An underwater camera looks out through a flat window, and we need the window. It closes a box whose front is 55 mm square with 3 mm corner radii and whose opening is 33 mm square. A gasket lies behind the window and a metal frame with a 35 mm opening in front.

Twelve M3 screws pass through frame, window and gasket. Measured from the centre, they stand on a 45 mm square at 15 mm pitch, corners included.

At 5 m the water presses with 49 kPa. The lens sits about 2 mm behind the window, so it mustn't bow by more than 0.2 mm. The view must be clear and undistorted. Quantity: ten a year.

Cast acrylic is clear and flat as bought and cuts cleanly on a laser, so outline and holes are made in one step and the faces stay untouched.

The thickness follows from the pressure on the 33 mm opening. At 3 mm, a square plate resting on its edges sees 0.287 × 0.049 × (33 / 3)² = 1.7 MPa, far below what acrylic bears for years. It bows by about 0.03 mm, so it stays clear of the lens.

The outline is that of the box, 55 mm square with 3 mm corners, so that gasket and frame support it all round. The twelve holes are 3.4 mm. That play lets the acrylic swell and shrink without pressing on the screws, which could start cracks. No hole or step lies in the field of view.

The part in FreeCAD (millimetres):

```python
"""Camera pane."""

import math
import FreeCAD as App
import Part
from FreeCAD import Vector

CLEAR = {3: 3.4, 4: 4.5, 5: 5.5, 6: 6.6, 10: 10.2, 12: 12.2}
SIDE_ANGLES = (0, 90, 180, 270)
CAMERA_W = 55
CAMERA_CORNER = 3
BEZEL_PITCH = 15
PANE_T = 3


def polar(r, angle):
    return r * math.cos(math.radians(angle)), r * math.sin(math.radians(angle))


def turned(points, angles):
    """The points, copied about the origin by each angle."""
    return [polar(math.hypot(x, y), math.degrees(math.atan2(y, x)) + a) for a in angles for x, y in points]


BEZEL_BOLTS = turned([(BEZEL_PITCH * k, 1.5 * BEZEL_PITCH) for k in (-0.5, 0.5, 1.5)], SIDE_ANGLES)

thickness = PANE_T

cover = Part.makeBox(CAMERA_W, CAMERA_W, thickness, Vector(-CAMERA_W / 2, -CAMERA_W / 2, 0))
corners = [e for e in cover.Edges if abs(e.CenterOfMass.z - thickness / 2) < 1e-6]
cover = cover.makeFillet(CAMERA_CORNER, corners)

holes = [Part.makeCylinder(CLEAR[3] / 2, thickness + 2, Vector(x, y, -1)) for x, y in BEZEL_BOLTS]
cover = cover.cut(Part.makeCompound(holes))

result = cover
Part.show(result)
```
